This round plate closes the hub of an eight-rotor drone from above and carries the electronics. Positions are from its centre, +x being 0 degrees.
- Below it, arm clamps at radii of 40 and 80 mm on lines at 22.5 + 45n degrees: two M3 screws 22 mm apart and two 2.3 mm pegs 6 mm apart in each. Clamp corners reach radius 84.
- Above it, four electronics posts at radius 31.8 (0, 90, 180, 270 degrees) and eight cover posts at radius 79 (8 + 45n degrees), all held by M3 screws from below.
- Landing gear screws at (±12, ±60) lie on the plate beneath; their 5.7 mm heads go in from above.
- Three 2.5 mm motor leads, 7.9 mm wide together, drop on each arm's line near radius 26.
- Battery leads rise within radius 16.
- Rubber edging takes 1 mm all round each lead hole.
- An arm lifts with 130 N at radius 80.

The plate is mostly a map of what passes through it, so I rout it from 2 mm laminate sheet, carbon twill in epoxy of 60 GPa or more, in one flat cut. It is 180 mm across, which covers the clamps.

Each arm's leads get their own 11 mm hole at radius 26.5; edging leaves 9 mm for a 7.9 mm bundle. The battery leads share a 35 mm hole, 33 mm inside its edging. Between the two kinds of hole 3.5 mm of laminate remains.

The landing gear screws sit one plate lower, so four 7 mm holes let their heads and the driver through. The gear can then come off without opening the hub. All fastening holes are 3.3 mm and the peg holes 2.5 mm. Four 16 mm windows at radius 60 take out material between the arms.

The model, in FreeCAD:

```python
"""Upper plate."""

import math
import FreeCAD as App
import Part
from FreeCAD import Vector

M3_CLEAR = 3.3
SHEET = 2  # the plate's thickness
ARMS = 8
ARM_ANGLES = [(k + 0.5) * 360 / ARMS for k in range(ARMS)]
HUB_D = 180
HUB_HOLE = 35
DRIVER_HOLE = 7
CLAMP_RS = (40, 80)  # the inner and the outer ring of clamps
CLAMP_PITCH = 22
PEG_HOLE = 2.5
PEG_PITCH = 6
WIRE_HOLE_R, WIRE_HOLE = 26.5, 11  # a grommet for each arm's leads
HUB_WINDOW_R, HUB_WINDOW_D = 60, 16
POST_R = 79
POST_ANGLES = [8 + k * 360 / ARMS for k in range(ARMS)]
STACK_SQUARE = 45
STACK_TURN = 45
STACK_R = STACK_SQUARE / math.sqrt(2)
BRACKET_Y = 60
BRACKET_SCREW_X = 12


def polar(r, angle):
    return Vector(r * math.cos(math.radians(angle)), r * math.sin(math.radians(angle)), 0)


def both(points):
    return [Vector(s * x, y, 0) for x, y in points for s in (-1, 1)]


def turned(x, y, angle):
    return App.Rotation(Vector(0, 0, 1), angle).multVec(Vector(x, y, 0))


def holes(points, diameter):
    return [Part.makeCylinder(diameter / 2, SHEET, p) for p in points]


ROOT_HOLES, CLAMP_HOLES = ([turned(r, s * CLAMP_PITCH / 2, a) for a in ARM_ANGLES for s in (-1, 1)] for r in CLAMP_RS)
PEG_HOLES = [turned(r, s * PEG_PITCH / 2, a) for a in ARM_ANGLES for r in CLAMP_RS for s in (-1, 1)]
BRACKET_HOLES = both([(BRACKET_SCREW_X, -BRACKET_Y), (BRACKET_SCREW_X, BRACKET_Y)])
STACK_HOLES = [polar(STACK_R, STACK_TURN + 45 + 90 * k) for k in range(4)]
WIRE_HOLES = [polar(WIRE_HOLE_R, a) for a in ARM_ANGLES]
POST_HOLES = [polar(POST_R, a) for a in POST_ANGLES]

cutters = holes([Vector(0, 0, 0)], HUB_HOLE)
cutters += holes(WIRE_HOLES, WIRE_HOLE)
cutters += holes([polar(HUB_WINDOW_R, 45 + 90 * k) for k in range(4)], HUB_WINDOW_D)
cutters += holes(BRACKET_HOLES, DRIVER_HOLE)  # the driver's way to the gear screws
cutters += holes(ROOT_HOLES + CLAMP_HOLES + STACK_HOLES + POST_HOLES, M3_CLEAR)
cutters += holes(PEG_HOLES, PEG_HOLE)

plate = Part.makeCylinder(HUB_D / 2, SHEET).cut(cutters)

result = plate
Part.show(result)
```
